The touch display on a hospital robot, 222 x 144 x 16 mm and 0.5 kg with M4 threads on a 75 mm square, needs a mount that lets a technician take it off without reaching behind it. Two slotted posts stand behind a 3 mm plastic panel, 89 mm left and right of the display's centre, and take M5 slot nuts at any height through holes to be made in the panel. Fingers press on the screen all day, a small camera fitted last sits 0.3 mm above the display's top edge with free space over it once removed, and ten robots are built a year.

With no access from behind, the display has to hang. Four shoulder screws in its threads drop into slots, and the camera above stops it lifting out. The slots are wider behind but open to the frame's back, so they could be milled from there, with the frame turned over for the sunk screw heads. At ten a year printing saves those set-ups, so the frame is printed in PETG.

- **Frame:** 200 x 92 mm with a 160 x 57 mm window, 11 mm deep.
- **Slots:** 5.2 mm wide in a 5.8 mm lip, for a 5 mm shoulder 6 mm long. Behind the lip they are 10 mm wide and 5.2 mm deep, for heads 9 mm across and 4 mm high.
- **Lift:** 14 mm frees it. The upper slots run out through the top edge and the lower ones into the window, so all four heads come clear together.
- **Fixing:** four M5 screws at 89 mm from the centre, 35 mm below it and 33 mm above. Their heads are sunk 7 mm, clear of the display, on a 4 mm floor.

The model, in CadQuery:

```python
"""Display cradle. The display's four shoulder screws drop into its slots; the camera above the display keeps them there. z = 0 lies on the panel."""

import cadquery as cq

POST_X = 89
CRADLE_SCREW_Z = (918, 986)
DISPLAY_Z = 953
VESA = 75
CRADLE = (200, 92, 11)
HANGING_SCREW, HANGING_HEAD, HANGING_PLAY, DISPLAY_LIFT = (5, 6, 8), (9, 4), 0.2, 14  # shoulder screw: across, long, thread; its head
CLEAR = {3: 3.4, 4: 4.5, 5: 5.5, 6: 6.6}
BOTH = (-1, 1)


def grid(pitch, middle=(0, 0)):
    """The four corners of a rectangle of holes."""
    return [(middle[0] + i * pitch[0] / 2, middle[1] + j * pitch[1] / 2) for i in BOTH for j in BOTH]


CRADLE_FLOOR = 4  # under the screw heads
CRADLE_SCREWS = [(side * POST_X, z - DISPLAY_Z) for side in BOTH for z in CRADLE_SCREW_Z]

width, height, depth = CRADLE
lip = HANGING_SCREW[1] - HANGING_PLAY

window = cq.Workplane("XY").rect(width - 40, VESA - 18).extrude(depth).edges("|Z").fillet(8)
cradle = cq.Workplane("XY").rect(width, height).extrude(depth).edges("|Z").fillet(8).cut(window)

for across, deep in ((HANGING_SCREW[0] + HANGING_PLAY, depth), (HANGING_HEAD[0] + 1, depth - lip)):
    slots = (
        cq.Workplane("XY")
        .pushPoints(grid((VESA, VESA), (0, (DISPLAY_LIFT + HANGING_PLAY) / 2)))
        .slot2D(DISPLAY_LIFT + across, across, 90)
        .extrude(deep)
    )
    cradle = cradle.cut(slots)

cradle = (
    cradle.faces(">Z")
    .workplane(origin=(0, 0, depth))
    .pushPoints(CRADLE_SCREWS)
    .cboreHole(CLEAR[5], 11, depth - CRADLE_FLOOR)
)

result = cradle
```
